A robot's wrist swings ±90° in a fork. The reducer's bearing carries it on one side. On the other, your part closes the fork's cheek and serves as the axle of a support bearing.

Datum: the cheek's outside face, z inward.
- Cheek: 19 mm thick, 88 mm high, bore Ø48; four M3 threads, 8 mm deep, on Ø64, first at 0°.
- Bearing 6004 (20 × 42 × 12), pressed into the wrist at z 23 to 35. The reducer's bearing alone must fix the wrist sideways.
- The wrist's moving face is at z 22; screw heads inside it begin at z 36.

Worst load: the forearm's roll drive peaks at 70 N·m, over 25.5 mm between the bearings, so up to 2.7 kN across the axle. It must come out from outside when the bearing is changed. 120 a year.

Lid and axle are one turned piece, with pilot and journal cut in the same chucking, so the bearing stands true to the cheek's bore.

The journal is Ø19.98, and the inner ring floats on it. The shoulder stops at z 22.5, 0.5 mm short of the ring, so the wrist is fixed sideways by the reducer alone. The axle ends at z 34.5, 1.5 mm before the screw heads.

A floating ring can creep, so I take 7075, which is harder than 6061. Strength is ample: 2.7 kN × 15 mm at the root of the Ø26 neck gives 24 MPa.

The pilot fills 14 mm of the bore. Outside, a Ø78 flange, 5 mm thick, takes four sunk M3 screws. An M8 thread in its middle takes a puller; it ends inside the pilot and does not weaken the neck.

CAD program (CadQuery, mm):

```python
"""Wrist disc. Closes the near cheek, and is the stub axle on which the wrist's support bearing floats."""

import math
import cadquery as cq

FIT = 0.04
SLIDE = 0.02  # comes off the closest spigots, and a shaft on which an inner ring floats or is bonded
LEAD_IN = 0.5
POINT = 140  # drill point
PITCH = {3: 0.5, 4: 0.7, 5: 0.8, 6: 1, 8: 1.25, 10: 1.5, 12: 1.5, 16: 1.5, 25: 1.5, 32: 1.5, 60: 1.5}  # from M12 up: gland and ring nut threads
CLEARANCE = {3: 3.4, 4: 4.5, 5: 5.5, 6: 6.6, 8: 9, 10: 11, 12: 14}
COUNTERBORE = {3: 6.5, 4: 8, 5: 10, 6: 11, 8: 14, 10: 17.5}

BEND_GEAR_FLANGE, BEND_GEAR_LENGTH = 8, 35
WRIST_BEARING = (20, 42, 12)
WRIST_JOURNAL = WRIST_BEARING[0] - SLIDE
FOREARM_SIDE = 55
DECK_Z = 21
DISC_D, DISC_THICKNESS = 78, 5
DISC_BOLT, DISC_BOLT_CIRCLE, DISC_BOLT_COUNT, DISC_BOLT_SINK = 3, 64, 4, 3
DISC_PILOT, DISC_PILOT_LENGTH, DISC_NECK = 48, 14, 26
LUG_WEB = 8
LUG_HEAD_ROOM = 6
LUG_FACE = DECK_Z + BEND_GEAR_FLANGE - BEND_GEAR_LENGTH  # the floor of the recess that centres it on the reducer
LUG_SEAT = LUG_FACE - LUG_WEB - LUG_HEAD_ROOM
DISC_SHOULDER = LUG_SEAT - WRIST_BEARING[2] - 0.5 + FOREARM_SIDE  # from the forearm's near face
PULLER, PULLER_END = 8, 8  # thread, and the height at which it ends

# disc, pilot, neck and journal, with a lead-in on each outside edge
disc = (
    cq.Workplane("XY", origin=(0, 0, -DISC_THICKNESS))
    .circle(DISC_D / 2).extrude(DISC_THICKNESS)
    .edges("%CIRCLE").chamfer(LEAD_IN)
    .faces(">Z").workplane()
    .circle((DISC_PILOT - FIT) / 2).extrude(DISC_PILOT_LENGTH)
    .faces(">Z").edges().chamfer(LEAD_IN)
    .faces(">Z").workplane()
    .circle(DISC_NECK / 2).extrude(DISC_SHOULDER - DISC_PILOT_LENGTH)
    .faces(">Z").edges().chamfer(LEAD_IN)
    .faces(">Z").workplane()
    .circle(WRIST_JOURNAL / 2).extrude(WRIST_BEARING[2])
    .faces(">Z").edges().chamfer(LEAD_IN)
)

# screws to the forearm
disc = (
    disc.faces("<Z").workplane(origin=(0, 0, -DISC_THICKNESS))
    .polarArray(DISC_BOLT_CIRCLE / 2, 0, 360, DISC_BOLT_COUNT)
    .cboreHole(CLEARANCE[DISC_BOLT], COUNTERBORE[DISC_BOLT], DISC_BOLT_SINK, DISC_THICKNESS)
)

# puller thread; the blind hole ends in the drill's point
drill_r = round(PULLER - PITCH[PULLER], 1) / 2
drill_end = PULLER_END + 2 * PITCH[PULLER]
tip = drill_end + drill_r / math.tan(math.radians(POINT / 2))
puller = (
    cq.Workplane("XZ")
    .polyline([(0, -DISC_THICKNESS), (PULLER / 2, -DISC_THICKNESS), (PULLER / 2, PULLER_END),
               (drill_r, PULLER_END), (drill_r, drill_end), (0, tip)])
    .close()
    .revolve(360, (0, 0, 0), (0, 1, 0))
)

result = disc.cut(puller)
```
